A spring balancer pulls on a robot's arm through a 40 mm rod, which leaves the barrel through a lid. This part guides the rod; nothing else does, since the piston runs free. Depths are from the lid's outer face, inward.

- Lid: 20 thick, with a 64 bore. Its inner side is recessed to depth 18 and has four M8 threads on a 100 circle.
- Rod stroke: 250 mm, slow, for years without grease.
- Bought parts to be housed: two PTFE-lined bushes 40 x 44 x 30, and a wiper 40 x 48 x 7 at the outer end.
- Outside, the rod's eye comes to within 6.7 mm of the lid.
- Inside, a spring leaves 176 mm of width, and the piston comes to depth 310.
- 300 a year.

Only two bushes keep rod and piston straight, so they should stand far apart. The guide is a sleeve 180 mm long with a bush near each end, their middles 143 mm apart. It ends well short of the piston.

With the eye 6.7 mm from the lid, there is no room for a flange and screw heads outside. The flange, 124 mm across and 12 mm thick, therefore sits against the lid's inner side and is screwed from within. The nose fills the lid's 64 mm bore and ends flush, with the wiper in its mouth.

It is turned from C45 bar and blackened. The wall is 10 mm round the bushes, and the bore between them is opened to 41 mm so that the rod touches only the linings. Both seats are ground in line, because a tilt between them would pinch the rod.

CAD program (OpenSCAD, mm):

```openscad
// Rod guide. Its axis is z, which runs outward; the lid's outer face is at z = 395.

$fn = 192;

eps = 0.01;
fit = 0.02;  // play of a pilot or a slip fit, a side; it comes off the shaft

barrel_front = 375;
lid_thick = 20;

guide_bolt_clearance = 9;  // M8
guide_bolt_r = 50;
guide_bolt_count = 4;
guide_length = 160;
guide_r = 32;
guide_flange = [62, 12];  // radius, thickness

rod_d = 40;
rod_bush = [40, 44, 30];  // inner diameter, outer diameter, length
rod_wiper = [40, 48, 7];

lid_face = barrel_front + lid_thick;
lid_recess = 2;
guide_seat = barrel_front + lid_recess;
guide_rear = barrel_front - guide_length;
wiper = rod_wiper[2];

guide_profile = [
    [rod_bush[1] / 2, guide_rear, 0.5],
    [guide_r, guide_rear, 1],
    [guide_r, guide_seat - guide_flange[1]],
    [guide_flange[0], guide_seat - guide_flange[1], 1],
    [guide_flange[0], guide_seat, 0.5],
    [guide_r - fit, guide_seat],
    [guide_r - fit, lid_face, 1],
    [rod_wiper[1] / 2, lid_face, 0.5],
    [rod_wiper[1] / 2, lid_face - wiper],
    [rod_bush[1] / 2, lid_face - wiper, 0.5],
    [rod_bush[1] / 2, lid_face - wiper - rod_bush[2]],
    [rod_d / 2 + 0.5, lid_face - wiper - rod_bush[2]],
    [rod_d / 2 + 0.5, guide_rear + rod_bush[2]],
    [rod_bush[1] / 2, guide_rear + rod_bush[2]]
];

function xy(p) = [p[0], p[1]];

// The point at a distance from a, on the way to b.
function along(a, b, distance) = a + (b - a) * distance / norm(b - a);

// A profile in which each corner [r, z, c] is broken by c.
function chamfered(profile) =
    let (n = len(profile))
    [for (k = [0 : n - 1])
        let (corner = profile[k], at = xy(corner))
        each len(corner) == 2
            ? [at]
            : [along(at, xy(profile[(k + n - 1) % n]), corner[2]),
               along(at, xy(profile[(k + 1) % n]), corner[2])]];

// A profile of [radius, level] revolved about z.
module turned(profile) {
    rotate_extrude()
        polygon(chamfered(profile));
}

// Evenly spaced holes through the flange; they straddle the centre lines.
module guide_holes(above = 2) {
    for (k = [0 : guide_bolt_count - 1])
        rotate([0, 0, (180 + 360 * k) / guide_bolt_count])
            translate([guide_bolt_r, 0, guide_seat - guide_flange[1] - eps])
                cylinder(d = guide_bolt_clearance, h = guide_flange[1] + above + eps);
}

difference() {
    turned(guide_profile);
    guide_holes();
}
```
